Turning clockwise on a hand-driven shaft, this edge cam steers the right-hand arm of a drawing linkage. From the shaft centre, the arm's pivot is 88 mm straight up, inside a fixed spacer of 8 mm radius in the cam's plane. A 5 mm pin on the arm, 30 mm from the pivot, rests on the rim with up to 1.4 N. Four equal 180 mm links form a diamond from that pivot to the pen. The pen draws a heart, 76 x 50 mm, with its origin 211 mm below the pivot and 25 loops of 1.2 mm radius on its line. The shaft is a cross of 3 mm strips, 14 mm wide upright and 17 mm across; a second cam with another profile takes 14 mm both ways. An M5 clamp screw passes 8 mm right and 7 mm up. We need 300 a year.

The rim is the program for the picture, so its shape has to be exact while its load is small. Laser-cut 3 mm plywood suits that, and a new picture needs only a new outline.

For each degree of turn, the pen's place gives the arm's angle and so the pin's centre. The rim lies 2.5 mm inside that path, as a smooth curve through 360 points. Its radius runs from about 67 to 78.5 mm, which leaves about 1.5 mm to the spacer.

The cross slot has 0.2 mm of play. Over the 17 mm strip that would let the cam rock about 0.7° each way, so small round nubs in the slot bite 0.025 mm into the strips and centre it. They stand 2.95 mm apart, though, and our sheets run from 2.9 to 3.1 mm: a 2.9 mm strip would be loose by 0.05 mm, and the cam could still rock 0.2° each way. We therefore ask the strips' designer to cut them only from sheets of 3.0 to 3.1 mm, into which each side nub bites 0.025 to 0.075 mm. The slot is 17.2 mm across, so the wider strip enters this cam and not the other. The clamp hole is 5.3 mm.

The model, in CadQuery:

```python
"""Front cam."""

from math import acos, atan2, cos, degrees, radians, sin
import cadquery as cq

PLY = 3  # the sheets are sorted by thickness, 2.9 to 3.1; the shaft strips take 3.0 to 3.1, so that the nubs bite
FIT = 0.2  # a slot is so much wider than its tenon
SCREW_D = 5
CLEARANCE_D = 5.3
SHAFT_HEIGHT = 200
SHOULDER_HEIGHT = 288
SHAFT_TENON_W = 14
KEY_W = 17
NUB_R, NUB_BITE, NUB_INSET = 1, 0.025, 1.5  # crush nubs in the slots centre and time the cams without play
CLAMP_AT = (8, 7)  # off centre, so that the cams go together at one angle only
LINK_L = 180
FOLLOWER_AT = 30
HEART_W, HEART_H, HEART_HEIGHT = 76, 50, 77
LACE_R, LACE_WAVES = 1.2, 25
START = -76  # where on the heart the pen stands when the knob is at 0
CAM_POINTS = 360


def polar(length, angle):
    return cq.Vector(length * cos(radians(angle)), length * sin(radians(angle)))


def rotated(v, angle):
    c, s = cos(radians(angle)), sin(radians(angle))
    return cq.Vector(c * v.x - s * v.y, s * v.x + c * v.y)


def doodle(turn):
    """Where the pen is on the board after the knob has turned so many degrees clockwise."""
    t = radians(START - turn)
    heart = cq.Vector(
        HEART_W / 2 * sin(t) ** 3,
        HEART_H / 29 * (13 * cos(t) - 5 * cos(2 * t) - 2 * cos(3 * t) - cos(4 * t)),
    )
    return cq.Vector(0, HEART_HEIGHT) + heart + cq.Vector(sin(LACE_WAVES * t), cos(LACE_WAVES * t)) * LACE_R


SHOULDER = cq.Vector(0, SHOULDER_HEIGHT)
SHAFT = cq.Vector(0, SHAFT_HEIGHT)
FRONT = 1


def arm_angle(side, turn=0):
    """The direction of an upper arm on the board: the diamond's half angle to one side of the pen."""
    reach = doodle(turn) - SHOULDER
    return degrees(atan2(reach.y, reach.x) + side * acos(reach.Length / (2 * LINK_L)))


def cam_rim(side):
    """Points round a cam: the path of its follower's centre, less the follower's radius."""

    def follower(turn):
        return rotated(SHOULDER - SHAFT + polar(FOLLOWER_AT, arm_angle(side, turn)), turn)

    turns = [360 * k / CAM_POINTS for k in range(CAM_POINTS)]
    ways = [(follower(turn + 0.01) - follower(turn - 0.01)).normalized() for turn in turns]
    return [follower(turn) + rotated(way, 90) * (SCREW_D / 2) for turn, way in zip(turns, ways)]


def cross_slot(across=SHAFT_TENON_W):
    """Takes the tenons of the two shaft strips; the cross strip's is so wide across."""
    stand_off = NUB_R - NUB_BITE
    # Each arm of the cross has a nub at its end and one on each side
    nubs = []
    for width, start in ((across, 0), (SHAFT_TENON_W, 90)):
        sides = [(width / 2 - NUB_INSET, side * (PLY / 2 + stand_off)) for side in (-1, 1)]
        for angle in (start, start + 180):
            nubs += [rotated(cq.Vector(x, y), angle) for x, y in [(width / 2 + stand_off, 0), *sides]]
    return (
        cq.Workplane("XY")
        .rect(across + FIT, PLY + FIT)
        .extrude(PLY)
        .union(cq.Workplane("XY").rect(PLY + FIT, SHAFT_TENON_W + FIT).extrude(PLY))
        .cut(cq.Workplane("XY").pushPoints(nubs).circle(NUB_R).extrude(PLY))
    )


side = FRONT
across = KEY_W

cam = (
    cq.Workplane("XY")
    .spline(cam_rim(side), periodic=True, makeWire=True)
    .extrude(PLY)
    .cut(cross_slot(across))
    .cut(cq.Workplane("XY").center(*CLAMP_AT).circle(CLEARANCE_D / 2).extrude(PLY))
)

result = cam
```
